- What it is for: the left horn of a Viking helmet on a small classroom robot. It should read as a horn or wing from across a room.
- Helmet: a dome of 64.5 mm radius. From the dome's centre (x left, y rearward, z up), the horn's root point, on the pocket's axis, is (45.9, 27.6, 35.8).
- Pocket in the dome: 12.5 x 7.5 mm in section, its floor 13.5 mm behind the root point and its mouth chamfered by 0.6 mm. Its axis climbs 42° and points rearward, 18° outward. The 7.5 mm side lies across the robot.
- Load: a child may lift the whole robot by the tip, 7 N.
- Room: up to 95 mm above the dome's centre and 85 mm to the side.
- 200 a year, used indoors.

Lifting by the tip decides how this horn is printed. It lies on a flat inner face, and the tenon rises from that same face, so the PLA layers run along the horn and through the tenon instead of across the bend.

The tenon is 12 x 7 mm and 13 mm long. With the tip some 55 mm from the root, 7 N gives 7 x 55/(12 x 7²/6) = 3.9 MPa, which is low for PLA along its layers. The pocket leaves 0.25 mm a side for epoxy, and the tenon's end corners are chamfered by 1 mm to enter easily.

The outside is six overlapping lofts: feathers, a ridge up to 11 mm thick, and a shoulder that flares into the dome. All have crowned sections on the flat back, which lies on the bed. The root is cut to the dome's sphere with a gap of 0.05 mm, which leaves only a thin line of glue in sight on the crowned side. Along the flat face the tenon is flush, so the pocket's play and chamfer show there as a groove about 0.9 mm wide, which the epoxy has to fill.

The model, in CadQuery:

```python
"""Left horn. Its origin is the brief's root point moved 3.5 mm inward, onto the flat face; x runs along the horn and z outward from that face.
HORN_ROOT is measured from the helmet's foot, 4 mm below the dome's centre."""

import math
import cadquery as cq

DOME_R = 64.5
DOME_Z = 4
HORN_ROOT, HORN_YAW, HORN_LEAN, HORN_RISE = (42.5, 28.5, 40), 15, 3, 42
FEATHERS = [
    [(-18, -4, 12, 9), (0, -5, 14, 10), (13, -6, 14, 10), (27, -6, 8, 8.5), (39, -7, 6, 8), (48, -6.5, 6, 7), (53.5, -3, 3.5, 4.5)],
    [(-18, -10, 3, 7), (2, -14, 3, 8), (18, -17, 2, 7.5), (32, -18, 0, 7), (43, -15.5, -1, 6.5), (51, -9.5, -2, 4)],
    [(-18, -12, -4, 5.5), (0, -18, -6, 6.5), (10, -22, -9, 6.5), (18, -24, -11, 6), (25, -22, -15, 4)],
    [(-18, -11, -2, 6), (4, -15, -4, 7.4), (22, -19.5, -7, 7.2), (35, -19.8, -9.5, 6.2), (41, -18, -12.5, 3.6)],
    [(-18, 5, 18.5, 3.6), (-2, 6, 18, 3.8), (5, 7, 15.8, 5), (14, 5, 15.5, 7), (22, 3, 12, 6), (29, 1, 7, 4)],  # the shoulder, which flares into the dome
    [(-18, -1, 6, 10), (0, 2, 9.5, 11), (13, 4, 11.5, 11), (27, -1.5, 5.5, 9.4), (39, -3, 3.5, 8.8), (49, -2.5, 2.5, 7.2)],  # the ridge
]
TENON_W = 12
TENON_T = 7
TENON_L = 13
GLUE_LINE = 0.05


def horn_place(side):
    """At the root of a horn, x along it, z across its flat inner face."""
    x, y, z = HORN_ROOT
    return (
        cq.Location((side * x, y, z))
        * cq.Location((0, 0, 0), (0, 0, 1), -side * HORN_YAW)
        * cq.Location((0, 0, 0), (0, 1, 0), side * HORN_LEAN)
        * cq.Location((0, 0, 0), (1, 0, 0), HORN_RISE)
        * cq.Location(cq.Plane.named("YZ"))
    )


def dome(radius):
    mid = radius * math.sqrt(0.5)
    return (
        cq.Workplane("YZ")
        .lineTo(radius, 0)
        .lineTo(radius, DOME_Z)
        .threePointArc((mid, DOME_Z + mid), (0, DOME_Z + radius))
        .close()
        .revolve(360, (0, 0), (0, 1))
    )


def feather_section(x, trailing, leading, thick):
    """A crowned section on a flat back."""
    half, mid = (leading - trailing) / 2, (leading + trailing) / 2
    crown = [(-0.8, 0), (-1, 0.32), (-0.68, 0.8), (0, 1), (0.68, 0.8), (1, 0.32), (0.8, 0)]
    points = [cq.Vector(x, mid + half * a, thick * b) for a, b in crown]
    return cq.Wire.assembleEdges(
        [
            cq.Edge.makeSpline(points, parameters=list(range(len(points)))),
            cq.Edge.makeLine(points[-1], points[0]),
        ]
    )


def make_left_horn():
    seat = dome(DOME_R + GLUE_LINE).val().moved(horn_place(1).inverse)
    horn = cq.Workplane()
    for rows in FEATHERS:
        feather = cq.Solid.makeLoft([feather_section(*r) for r in rows])
        horn = horn.union(cq.Workplane(obj=feather))
    tenon = (
        cq.Workplane()
        .box(TENON_L + 6, TENON_W, TENON_T, centered=(False, True, False))
        .edges("|Z and <X")
        .chamfer(1)
        .translate((-TENON_L, 0, 0))
    )
    return horn.cut(cq.Workplane(obj=seat)).union(tenon)


result = make_left_horn()
```
